A router card's metal faceplate needs a printed front that carries port numbers and lamp legends and survives years of modules being plugged.

- Plate: 368 × 41, its long edges rounded to 2.4. Datum: x from its centre, z from its lower edge.
- Two port blocks, 85.75 × 25, pass through openings up to 0.5 wider all round, centred at (-111.75, 20.1) and (-8.25, 20.1).
- Screw heads of 4 mm on the plate: (-60, 21.2) and (±176.8, 10.2).
- Slot 5.2 × 3 at (-60, 8.2); lamp of 3 mm at (178.4, 27.4).
- The plate's ends are cut away beyond x = ±179.1 up to z = 19, and beyond ±181.8 up to 32.5.
- An identity label, 9 × 26, sits on bare metal at (-166.5, 21).
- Indoors, 5 to 40 °C. 4,000 a year.

Polycarbonate film, 0.25 thick, takes print and rubbing. It is stuck on and die-cut, which suits a flat part with many openings.

The film must not climb the plate's rounded edges, or it would peel. It therefore covers only the flat: 41 - 2 × 2.4 = 36.2 high, over the full 368 width.

The port openings follow the plate's, 0.5 clear of the blocks. The centre screw gets a 4.4 hole round its 4 mm head. The same hole at the outer screws would end at x = 179.0, and the plate's cut-out starts at 179.1. That leaves a 0.1 mm thread of film that no die can cut cleanly. I stretch these two holes outwards into slots that run into the cut-out. The label's opening is 10 × 27 with 2.5 corners, which leaves 0.5 round the label if its own corners are rounded to 2. A square-cornered label would lie 0.3 over the film at each corner, so the label must be ordered with that radius.

CAD program (CadQuery, mm):

```python
"""Overlay."""

import cadquery as cq

SIDES = (-1, 1)
FACE_W = 368
FACE_H = 41
FACE_T = 1.2
EAR_NOTCH = (181.8, 32.5)
LUG_NOTCH = (179.1, 19)
FRONT_SCREW = (176.8, 10.2)
CENTRE_X, CENTRE_SCREW_Z, SLOT_Z, SLOT = -60, 21.2, 8.2, (5.2, 3)
STATUS = (178.4, 27.4)
OVERLAY_T, LABEL_AT, LABEL = 0.25, (-166.5, 21), (10, 27)
TRAY_Z = FACE_T
STANDOFF_L = 4
BOARD_T, POST_L = 2.4, 25
MAIN_Z = TRAY_Z + STANDOFF_L
MAIN_TOP = MAIN_Z + BOARD_T
PORT_Z = MAIN_TOP + POST_L
CAGE_T, PORT_W, PORT_H, BAND, COLUMNS = 0.25, 14, 8.95, 6.6, 6
PITCH = PORT_W + CAGE_T
CAGE_H = 2 * (CAGE_T + PORT_H) + BAND
CAGE_W = COLUMNS * PITCH + CAGE_T
CAGE_X = (CENTRE_X - 51.75, CENTRE_X + 51.75)
CAGE_Z = PORT_Z - CAGE_H
WINDOW_GAP = 0.5
STATUS_D = 3
WINDOWS = [(x, CAGE_Z + CAGE_H / 2) for x in CAGE_X]


def front_openings():
    """Openings that the faceplate and its overlay share, in x and z."""
    openings = (
        cq.Workplane("XZ")
        .pushPoints([(CENTRE_X, SLOT_Z)])
        .rect(*SLOT)
        .extrude(OVERLAY_T)
        .pushPoints([STATUS])
        .circle(STATUS_D / 2 + 0.2)
        .extrude(OVERLAY_T)
    )
    for x, top in (EAR_NOTCH, LUG_NOTCH):
        openings = (
            openings.pushPoints([(s * (x + 5), top / 2) for s in SIDES])
            .rect(10, top)
            .extrude(OVERLAY_T)
        )
    return openings


FRONT_SCREWS = [(s * FRONT_SCREW[0], FRONT_SCREW[1]) for s in SIDES] + [(CENTRE_X, CENTRE_SCREW_Z)]

label = (
    cq.Workplane("XZ")
    .moveTo(*LABEL_AT)
    .rect(*LABEL)
    .extrude(OVERLAY_T)
    .edges("|Y")
    .fillet(2.5)
)

overlay = (
    cq.Workplane("XZ")
    .moveTo(0, FACE_H / 2)
    .rect(FACE_W, FACE_H - 4 * FACE_T)
    .extrude(OVERLAY_T)
    .cut(front_openings())
    .pushPoints(WINDOWS)
    .rect(CAGE_W + 2 * WINDOW_GAP, CAGE_H + 2 * WINDOW_GAP)
    .cutBlind(OVERLAY_T)
    .pushPoints([FRONT_SCREWS[-1]])
    .circle(2.2)
    .cutBlind(OVERLAY_T)
    .pushPoints([(s * (FRONT_SCREW[0] + 2), FRONT_SCREW[1]) for s in SIDES])
    .slot2D(4 + 4.4, 4.4)
    .cutBlind(OVERLAY_T)
    .cut(label)
)

result = overlay
```
